- Steadies an upright nitrogen bottle on a die casting machine, partway up. The bottle is already held at its top and weighs 42 kg.
- Bottle: 186 mm in diameter, painted steel.
- It is tied to a horizontal channel rail. The rail's near face lies 124.5 mm from the bottle's axis, so the two do not touch.
- The rail's web is 6 mm thick, with two holes of 11 mm, 98 mm to either side of the bottle's axis. Behind the web the channel is 39 mm deep and 68 mm high inside; nothing may stand out of it.
- Load: the jolt at the end of each shot. Allow 5 g away from the rail, about 2.1 kN.
- Must come off with hand tools when the bottle is changed.
- 60 a year; oily air, indoors.

Two holes either side of a round bottle suggest a U of round bar. I take 10 mm S235, bent to a half circle of 93 mm inside radius, which is the bottle's own, with straight legs that pass through the rail.

Each leg carries half of 2.1 kN. At the root of an M10 thread that is 1,030 / 52 = 20 N/mm², so mild steel is ample.

The threads are cut while the bar is still straight, then it is bent and painted. They are 24 mm long and start at the rail's near face. A nut behind the 6 mm web therefore has 6 mm of thread left for take-up, and the ends stay inside the channel.

The bottle stands 31.5 mm clear of the rail, so the nuts may only be run up snug; hard tightening would pull the bottle sideways against its top fixing. The U does not hold it against movement toward the rail.

Plain nuts that are only snug would shake loose under the jolt of each shot, and the U would then hold nothing. So I fit self-locking M10 nuts with a nylon insert on both legs. These are under 12 mm high, and 18 mm of threaded leg stands behind the web, so they fit and still come off with a spanner. They are bought, and the model below draws only the U.

The part in build123d (millimetres):

```python
"""Intensifier strap."""

import math
from build123d import *

BOOST = dict(x=3155, d=205, top=1335, base=210, base_t=48, screw=20, bottle=186, y=260, low=180, flange=110, flange_t=66, neck=52, bridge_t=55, grip=32, bite=18, strap=540, side=-1, way=19, throat=18, bolts=(30, 56))


def blended(points, radii, closed):
    """Lines through the points, with an arc at each corner that has a radius."""
    marks = []
    for k, (corner, radius) in enumerate(zip(points, radii)):
        if not radius:
            marks.append([corner])
            continue
        back, on = (points[k - 1] - corner).normalized(), (points[(k + 1) % len(points)] - corner).normalized()
        half = math.acos(back.dot(on)) / 2
        reach = radius / math.tan(half)
        marks.append([corner + back * reach, corner + (back + on).normalized() * (radius / math.sin(half) - radius), corner + on * reach])
    edges = []
    for mark, after in zip(marks, marks[1:] + [marks[0] if closed else None]):
        if len(mark) == 3:
            edges.append(Edge.make_three_point_arc(*mark))
        if after and (after[0] - mark[-1]).length > 1e-6:
            edges.append(Edge.make_line(mark[-1], after[0]))
    return Wire(edges)


def bent(points, d, radius, wall=0):
    """Rod or tube, bent through the points."""
    points = [Vector(p) for p in points]
    path = blended(points, [0, *[radius] * (len(points) - 2), 0], False)
    rings = [Wire.make_circle(r, Plane(points[0], z_dir=points[1] - points[0])) for r in (d / 2, d / 2 - wall)]
    sweep(Face(rings[0], rings[1:] if wall else []), path)


def strap_line(bank):
    """Corners, diameter and bend radius of a bottle's strap."""
    r, end = bank["bottle"] / 2 + 5, bank["d"] / 2 + 46
    return [(end, -r, 0), (-r, -r, 0), (-r, r, 0), (end, r, 0)], 10, r


with BuildPart() as strap:
    bent(*strap_line(BOOST))  # its legs take self-locking nuts M10

result = strap.part
```
